Ashing needs fresh air, which enters a furnace through two passages in its door. A sliding piece inside the door opens and closes them.

- Datum: the middle of the door, at the passages' height. Depths are from the door's front face.
- The passages are 10 mm wide, 66 mm either side, in a flat hot sheet whose face lies at 16 mm.
- Fixed sleeves, 6 mm in diameter, stand on that sheet 100 mm either side. Springs on them press the slider back with 3 N each, through 12 mm washers.
- The door's front sheet is 1 mm thick. It has a knob slot, 23.6 × 6 mm, 45.5 mm below the datum, and a window 17 mm wide from 27 to 33 mm below, a wedge that grows to the right, toward open.
- The knob has an M4 shank. It moves 18 mm between the slot's ends, which are the stops, with up to 15 N.
- Keep within 135 mm of the middle at either end.
- As little heat as possible should reach the knob.
- 1,000 a year.

Passages and knob lie in two planes, so the slider is a Z of 1 mm stainless 304, laser-cut and bent. It clears the front sheet by 0.8 mm.

The rear strip, 236 × 20 mm, has two 12 mm holes that stand 18 mm beside the passages when shut. Solid sheet then overlaps each passage by 7 mm on either side, and by 5 mm above and below. Fully open, the larger holes leave 1 mm all round for error.

Two slots of 26 × 7 mm run on the sleeves. They are 2 mm longer than the travel needs, so the knob's slot stops the movement first. The knob pushes 45.5 mm below them, but over 200 mm between sleeves that is only 15 × 45.5 / 200 = 3.4 N on each.

A neck 12 mm wide and about 28 mm long joins strip and front tab. It passes 0.015 × 12 / 28 = 0.006 W/K. The knob will still get hot in long runs.

The tab is 56 mm wide, so it stays behind the whole knob slot at both ends of travel. Its 7.1 mm hole takes a clinched M4 standoff for the knob.

CAD program (build123d, mm):

```python
"""Shutter, drawn shut, at the left end of its travel.

Origin: in the plane of the door's front face, 236 mm below the datum; x to the right, y into the door, z up.
"""

from build123d import *

SKIN = 1
DOOR_SIDE = 17
AIR_X, AIR_Z, AIR_D = 66, 236, 10
KNOB_Z = 190.5
TRAVEL = 18
WEDGE_Z = 203
WEDGE_H = 6
SHUTTER_Y, SHUTTER_L, SHUTTER_NECK, STUD_X, STUD_SLOT, STANDOFF_D = 1.8, 236, 12, 100, 7, 7.1
GUIDE_D = 6
FRONT = (0, -1, 0)
BACK = (0, 1, 0)
BOTH = (-1, 1)


def seats(points, way):
    """Places for fasteners and fittings: z points along way, out of the work."""
    return [Plane(p, x_dir=(0, 1, 0) if way[0] else (1, 0, 0), z_dir=way).location for p in points]


AIR_HOLES = seats([(s * AIR_X, DOOR_SIDE, AIR_Z) for s in BOTH], BACK)
KNOB, = seats([(-TRAVEL / 2, SHUTTER_Y, KNOB_Z)], FRONT)


def block(x, y, z, mode=Mode.ADD):
    """A box between the limits x, y and z, in the part being built."""
    with Locations((min(x), min(y), min(z))):
        Box(abs(x[1] - x[0]), abs(y[1] - y[0]), abs(z[1] - z[0]), align=Align.MIN, mode=mode)


def holes(places, d, reach=7):
    with Locations(*places):
        Cylinder(d / 2, 2 * reach, mode=Mode.SUBTRACT)


def prism(plane, corners, start, end, rounds=()):
    """A polygon drawn out along the plane's axis; rounds pairs corners with their radii."""
    way = sum(plane.z_dir)
    with BuildPart() as solid:
        with BuildSketch(plane.offset(way * start)) as outline:
            Polygon(*corners, align=None)
            for corner, radius in rounds:
                fillet(outline.vertices().sort_by_distance(corner)[0], radius)
        extrude(amount=end - start, dir=plane.z_dir * way)
    return solid.part


def folded(plane, corners, start, end, t=SKIN, r=None):
    """Bent sheet: the corners trace one face, and the metal lies on their left."""
    face = [Vector(corner) for corner in corners]
    lefts = [Vector(a.Y - b.Y, b.X - a.X).normalized() for a, b in zip(face, face[1:])]
    back = [p + (a + b) * (t / (1 + a.dot(b))) for p, a, b in zip(face, [lefts[0], *lefts], [*lefts, lefts[-1]])]
    rounds = []
    for p, q, a, b in zip(face[1:], back[1:], lefts, lefts[1:]):
        outside, inside = (p, q) if a.cross(b).Z > 0 else (q, p)
        rounds += [(outside, (r or t) + t), (inside, r or t)]
    return prism(plane, [*face, *back[::-1]], start, end, rounds)


x, web, back = -TRAVEL / 2, WEDGE_Z + WEDGE_H + 5, DOOR_SIDE - SKIN
with BuildPart() as shutter:
    add(folded(Plane.YZ, [(SHUTTER_Y + SKIN, KNOB_Z), (SHUTTER_Y + SKIN, web), (back, web), (back, AIR_Z)], x - SHUTTER_NECK / 2, x + SHUTTER_NECK / 2))  # a narrow neck slows the heat's way to the knob
    block((x - SHUTTER_L / 2, x + SHUTTER_L / 2), (back - SKIN, back), (AIR_Z - 10, AIR_Z + 10))
    block((x - 28, x + 28), (SHUTTER_Y, SHUTTER_Y + SKIN), (KNOB_Z - 10, web - 3))
    with BuildSketch(Plane.XZ.offset(-back)):
        with Locations([(s * STUD_X + x, AIR_Z) for s in BOTH]):
            SlotOverall(TRAVEL + GUIDE_D + 2, STUD_SLOT)
    extrude(amount=SKIN, mode=Mode.SUBTRACT)
    holes([Pos(-TRAVEL, 0, 0) * p for p in AIR_HOLES], AIR_D + 2)
    holes([KNOB], STANDOFF_D)

result = shutter.part
```
